Four feet level a bench hardness tester. Each has a round pad that is turned by hand, and this stud joins the pad to the frame.

- Pad: aluminium, 11 mm high on a rubber sole that stands 1 mm proud, so that its top is 12 mm above the bench, with a blind hole 6 mm wide and 7 deep in its top, which is 14 mm across. The stud must turn with it.
- Frame: its underside is 10 mm above the pad's top in the middle position. An M8 thread goes through 22 mm of aluminium there, and the stud mustn't come out above it.
- Levelling: 3 mm up and down. A thin M8 nut, 4 mm high, then locks the stud against the frame's underside.
- Load: machine and specimen may weigh up to 44 kg, and on an uneven bench two feet carry it all, 216 N each. Pushed sideways, a foot slips at 0.8 of that, 173 N at the bench.
- Benches are wiped wet.
- Needed: 1,600 a year.

A sideways push loads this stud most. With the frame raised 3 mm, the lock nut's lower face is 21 mm above the bench. In the M8 core, 6.47 mm across, that gives 173 x 21/26.6 = 137 MPa, which stainless 304 bears at its yield of about 210. It also doesn't rust where the thread shows between pad and nut.

The upper part is 28 mm long, threaded from 3 mm up: 10 to the frame and 18 in it. Over the levelling range 15 to 21 mm are engaged, and the end never leaves the 22 mm thread.

Below it, a nose 6 mm long is knurled to 6.08 mm and pressed into the pad's 6 mm hole. Its 24 grooves pass on the turning. It ends 1 mm short of the hole's floor, so the 8 mm shoulder always seats and takes the weight: 216/(π/4 x (8² - 6²)) = 10 MPa on the aluminium.

The stud is threaded on the bar, then turned round for its nose.

The model, in CadQuery:

```python
"""Foot stud. Its knurl is pressed into its pad, which turns it for levelling; a thin nut locks it against the frame"""

import cadquery as cq

FOOT_H = 12
FOOT_THREAD = 8
FOOT_TOP = 40
FOOT_SEAT = 7
FOOT_KNURL = 6.08


def turned(profile):
    """A profile of (r, z) corners, revolved about z."""
    return cq.Workplane("XZ").polyline(profile).close().revolve(360, (0, 0, 0), (0, 1, 0))


def ticks(radius, z0, z1, count, width=0.3, depth=0.2, start=0.0):
    """Lines along z, engraved in a cylinder."""
    return (
        cq.Workplane("XY", origin=(0, 0, z0))
        .polarArray(radius, start, 360, count)
        .rect(2 * depth, width)
        .extrude(z1 - z0)
    )


length, r, seat, end = FOOT_TOP - FOOT_H, FOOT_THREAD / 2, FOOT_KNURL / 2, 1 - FOOT_SEAT
part = turned([(0, end), (seat - 0.4, end), (seat, end + 0.7), (seat, 0), (r, 0), (r, length - 0.9), (r - 0.9, length), (0, length)])
part = part.cut(ticks(seat, end, -1, 24, 0.3, 0.15))  # knurl

result = part
```
